Background: wires run through the hollow motor shaft of a robot's wrist joint. The shaft spins at up to 3,030 rpm, while the wires follow the slow output. Something fixed to the output must keep the two apart and also carry the output's magnet ring.

Heights are from the shoulder in the output flange on which the part stands.

- Flange seat: 9.6 mm bore, from 0 to 4.5 mm.
- Spinning parts surround it from 5 to 87.5 mm. Their narrowest bore is 10.1 mm near the flange, and 10.5 mm further up.
- Magnet ring: hub bore 9 mm, underside at 88.7 mm, top at 94.4 mm. It must come off for service; its M2 set screw sits at 92.7 mm.
- Above the hub, a fixed bush begins at 94.9 mm.
- A rubber grip, 7.4 mm across, is pressed into the lower end.
- Wires: two of 1.5 mm and two of 1.0 mm, which need room to lie slack.
- 4,500 a year.

There is half a millimetre or less round this part, so it has to be a thin, straight tube. Drawn aluminium tube of 9.525 mm outside and 1.24 mm wall fits as it comes: it clears the narrowest spinning bore by 0.3 mm a side, and its 7.05 mm bore squeezes the rubber grip. Only the ends need turning.

The upper end is turned down to 8.96 mm from 88.7 mm up. That step sets the magnet ring's height, and its set screw lets the ring come off again. The wall left there is 0.96 mm. The tube ends at 94.4 mm, level with the hub and 0.5 mm short of the bush.

The bore's upper edge has a chamfer of 0.3 mm. In use the wires stay over 1 mm clear of it, since a second grip, in the bush, holds them near the middle only 1 mm higher up. But they are pulled past the edge when they are threaded, and a sharp one could cut their insulation. So the chamfer must also be free of burrs. With the chamfer outside, it leaves 0.36 mm of the wall as a flat end, which is enough, since nothing rests on it.

The lower end is bonded into the flange. The seat is only 4.5 mm long with 0.075 mm of play, which would let the far end lean by about 1.5 mm and touch the shaft. So the adhesive must set in a jig that holds the tube central.

CAD program (build123d, mm):

```python
"""Small wire tube. Heights run up along z, but the flange's shoulder, from which the brief counts, lies at z = -54.3."""

import math
from build123d import *

WRIST_STEP = 94.65
EDGE = 0.3
SLIP = 0.04
DECK = 12  # top of the motor's rear wall
BOARD_T = 1.6
LOWER_POST = 10
UPPER_POST = 15
BOARD_Z = DECK + LOWER_POST
BOARD_TOP = BOARD_Z + BOARD_T
PLATE_Z, PLATE_T = BOARD_TOP + UPPER_POST, 1.52
PLATE_TOP = PLATE_Z + PLATE_T
RING_LIP, SPANNER_PLAY = 1.5, 0.2
PILOT_L = 7
GREASE_BACK = 4
WAVE_H = 1
BEARING_LIP = 1.5
CLIP_TOP = 13.6
FRICTION_T = 0.8
CLUTCH_H = 2.4
SHIM_T = 0.5
WHEEL_Z = CLIP_TOP + FRICTION_T
MAGNET_Z = 34.4
MAGNET_W = 2
MAGNET_HUB = 2.5
SENSOR = (6, 13, 4.6)


class Module:
    """Sizes of a joint module that follow from the others."""

    def __init__(j):
        j.r, j.port_r = j.d / 2, j.port_d / 2
        j.inside = j.r - j.wall
        j.flange_r = j.r - 3
        j.rim_top = j.rim_t - j.out
        j.hub_face, j.pilot_face = -j.out - j.hub_l, -j.out - PILOT_L
        j.grease_r, j.grease_z = j.flex_d / 2 - 1.5, -j.out - GREASE_BACK
        j.mouth = j.rim_top + j.washer[1] + j.spanner + SPANNER_PLAY
        j.ring_top = j.mouth + RING_LIP
        j.gear_face = j.rim_top - 1
        j.race_z = j.gear_face + j.rigid_h
        j.brim_z = j.race_z + j.race_h
        j.shield_z = j.brim_z + j.brim_t
        j.seat = j.shield_z + j.shield_t
        j.floor = j.seat + j.wall + 0.5
        j.front_bearing = j.seat - 2.5 - j.bore_clip[0] - j.bearing_w
        j.rear_bearing = DECK - BEARING_LIP - WAVE_H - j.bearing_w
        j.stack_top = j.rear_bearing - 1.5 - j.winding
        j.stack_z = j.stack_top - j.stack
        j.cam_z = j.gear_face + 1
        j.shaft_z, j.journal_z = j.cam_z + 2, j.front_bearing + EDGE
        j.end_d, j.land_z = j.shaft_d - 1, j.front_bearing - j.cam_land
        j.tube_bore = j.tube_d - 2 * j.tube_wall
        j.seal_z = j.gear_face - j.seal[2]
        j.spring_z = WHEEL_Z + j.wheel_t + FRICTION_T
        j.upper_clip = j.spring_z + CLUTCH_H + SHIM_T
        j.reader_r = j.disc_d / 2 + 5
        j.magnet_hub = j.tube_end + 2 * MAGNET_HUB
        j.sensor_r = j.magnet_hub / 2 + MAGNET_W + 0.6 + SENSOR[0] / 2
        j.port_start = 90 + 180 / j.ties
        j.cap_seats = [PLATE_TOP + post for post in j.cap_posts]


class Small(Module):
    name = "Small"
    d, port_d, wall, out = 76, 75, 3, 48.3
    port = WRIST_STEP - out
    rim_z, slant = 27.5, 20
    crown, crown_slant, cap_edge, cap_posts = 58, 1, 13, (8, 8, 8)
    ties, screw, tie_pcd, tie_l, washer, twist, spanner = 8, 3, 60, 8, (7, 0.5), 13, 3.5
    rim_t, pilot_d, hub_l, grease_l = 2.5, 52, 3, 14
    gear, gear_d, gear_pcd, gear_screws, gear_screw_l = 14, 70, 64, 8, 25
    rigid_d, rigid_h, out_pcd, out_screws, out_screw_l = 50, 8, 44, 8, 10
    race_h, brim_t, flex_d, cam_h, shield_t = 13.5, 2, 36, 6, 3
    bearing, shaft_d, bearing_d, bearing_w, ring_d, shaft_bore, wave_t = "6802", 15, 24, 5, 17.9, 10.5, 0.3
    stator_d, stack, winding, gap_d, rotor_bore, lead_x = 50, 14, 4, 35, 26, 23
    tube_d, tube_wall, tube_seat, tube_end = 9.525, 1.24, 9.6, 9
    clip_t, groove_d, wheel_t, wheel_r, pin_r, pin_angle = 1, 14.3, 1.52, 26, 28, 225
    post_r, post_angles, board_r, board_flat, board_side, disc_d = 30, (58, -58, 180), 34, 27, 35, 28
    plug_series, plug_amps, plug_pitch, plug_w, plug_h, plug_ends, plug_hole = "Nano-Fit", 8, 2.5, 5.2, 15, 3.5, 1.2
    plug_x, plug_y, bus_y, wire = 23, 8.5, 15.5, 1.5  # the wire has 0.5 mm2
    grip_r, wire_wave, power_holes = 1.6, 1, {1.5: (-30, 210)}
    cam_fit, cam_land, seal, bore_clip = 0.03, 6, (12, 16, 3), (1.2, 25.2)
    face_ring, brim_ring = (38, 0.8), (56, 1)
    lining_d, flats, shim_d, spring_d, spring_t, spring_free, spring_newtons = 23, 13.2, 21, 21, 0.3, 4, 30
    spokes, spoke_root, spoke_tip = 4, 4.2, 2
    signal_plugs = ((-22, 18.5, 90), (-8, 27, 90), (-6, -28, 90))
    rated, peak, motor_nm, gear_grams, motor_grams = 7.8, 28, 0.42, (185, 50, 170, 45), (65, 35, 35)
    nm_per_amp, motor_rpm, peak_amps = 0.095, 3800, 4.5


SMALL = Small()


def chamfered(corners):
    """The outline through corners (r, z); a third number is that corner's chamfer."""
    points = []
    for before, here, after in zip([corners[-1], *corners], corners, [*corners[1:], corners[0]]):
        if len(here) == 2:
            points.append(here)
            continue
        for other in (before, after):
            share = here[2] / math.dist(here[:2], other[:2])
            points.append((here[0] + (other[0] - here[0]) * share, here[1] + (other[1] - here[1]) * share))
    return points


def half_section(corners):
    with BuildSketch(Plane.XZ) as sketch:
        with BuildLine():
            Polyline(*chamfered(corners), close=True)
        make_face()
    return sketch.sketch


def wire_tube_profile(j):
    outer, bore, end = j.tube_d / 2, j.tube_bore / 2, (j.tube_end - SLIP) / 2
    return [(bore, j.pilot_face + 1), (outer, j.pilot_face + 1, EDGE), (outer, MAGNET_Z), (end, MAGNET_Z), (end, PLATE_TOP, EDGE), (bore, PLATE_TOP, EDGE)]  # the wires are threaded past the bore's upper edge


corners = wire_tube_profile(SMALL)

with BuildPart() as piece:
    revolve(half_section(corners), Axis.Z)

result = piece.part
```
